400 times a year, a blow-off bar has to be joined to a robot's tool flange. The flange follows ISO 9409-1-125-6-M10: 160 mm across, with an 80 mm recess, six M10 threads 17 mm deep on a 125 mm circle, and a 10 mm dowel that stands 12 mm proud on the same circle, midway between two threads. The bar is a square 80 mm profile that lies across the flange's centre, at right angles to the dowel's direction, with two M10 screws 70 mm apart that reach 20 mm past it. Bar and nozzles weigh about 18 kg, centred 140 mm off the axis, and stops load them with 3 g; the joint may be up to 60 mm deep.

The bar covers two of the six flange screws, so their heads must disappear. They sit in 18 mm counterbores on 15 mm of metal, which leaves 15 mm of an M10×30 screw in the flange.

A disc of 160 mm matches the flange and is turned from 6061-T6, which saves weight at the end of the arm. A spigot of 79.96 mm, 5 mm high, centres it. The 10.2 mm dowel hole sets the angle only, so it can be loose.

The bar's screws get 20 mm of thread, twice their diameter, as aluminium wants. With the drill's run-out that takes 29 mm of the 40 mm thickness and leaves 16 mm closed below, spigot included.

At 3 g the bar pulls with 18×9.81×3 = 530 N. At 140 mm that is 74 N m, which over the screws' 70 mm spacing, with half the pull, puts about 1.3 kN on one of them. A 30 mm bore runs through the middle, and the surface is anodised.

The part in OpenSCAD (millimetres):

```openscad
// Tool adapter.

$fn = 180;

TOOL_CIRCLE = 125;  // ISO 9409-1-125-6-M10
ADAPTER_T = 40;
LEAD_IN = 0.5;
BEAM_SCREWS = [-35, 35];

// M10
PITCH = 1.5;
TAP_DRILL = 8.5;
CLEAR = 11;

SPIGOT_D = 79.96;
SPIGOT_H = 5;
ADAPTER_D = 160;
BORE_D = 30;
SPOT_FACE_D = 18;
SPOT_FACE_Z = 20;
THREAD = 23;
PIN_D = 10.2;
PIN_DEEP = 13;
POINT = 140;  // drill point angle

TOP = SPIGOT_H + ADAPTER_T;
eps = 0.01;

// The turned body, with a lead-in on each edge.
module body() {
    rotate_extrude()
        polygon([
            [BORE_D / 2 + LEAD_IN, 0],
            [SPIGOT_D / 2 - LEAD_IN, 0],
            [SPIGOT_D / 2, LEAD_IN],
            [SPIGOT_D / 2, SPIGOT_H],
            [ADAPTER_D / 2 - LEAD_IN, SPIGOT_H],
            [ADAPTER_D / 2, SPIGOT_H + LEAD_IN],
            [ADAPTER_D / 2, TOP - LEAD_IN],
            [ADAPTER_D / 2 - LEAD_IN, TOP],
            [BORE_D / 2 + LEAD_IN, TOP],
            [BORE_D / 2, TOP - LEAD_IN],
            [BORE_D / 2, LEAD_IN]
        ]);
}

// A blind hole with a drill point, from its mouth down.
module drilled(d, deep) {
    rotate_extrude()
        polygon([
            [0, eps],
            [0, -deep - d / 2 / tan(POINT / 2)],
            [d / 2, -deep],
            [d / 2, eps]
        ]);
}

module tapped(size, thread) {
    drilled(TAP_DRILL, thread + 3 * PITCH);
    translate([0, 0, -thread])
        cylinder(d = size, h = thread + eps);
}

// A clearance hole with its spot face.
module tool_screw() {
    cylinder(d = CLEAR, h = SPOT_FACE_Z + eps);
    translate([0, 0, SPOT_FACE_Z])
        cylinder(d = SPOT_FACE_D, h = TOP - SPOT_FACE_Z + 1);
}

difference() {
    body();

    for (k = [0:5])
        rotate([0, 0, 30 + 60 * k])
            translate([TOOL_CIRCLE / 2, 0, 0])
                tool_screw();

    for (y = BEAM_SCREWS)
        translate([0, y, TOP])
            tapped(10, THREAD);

    translate([TOOL_CIRCLE / 2, 0, SPIGOT_H])
        rotate([180, 0, 0])
            drilled(PIN_D, PIN_DEEP);
}
```
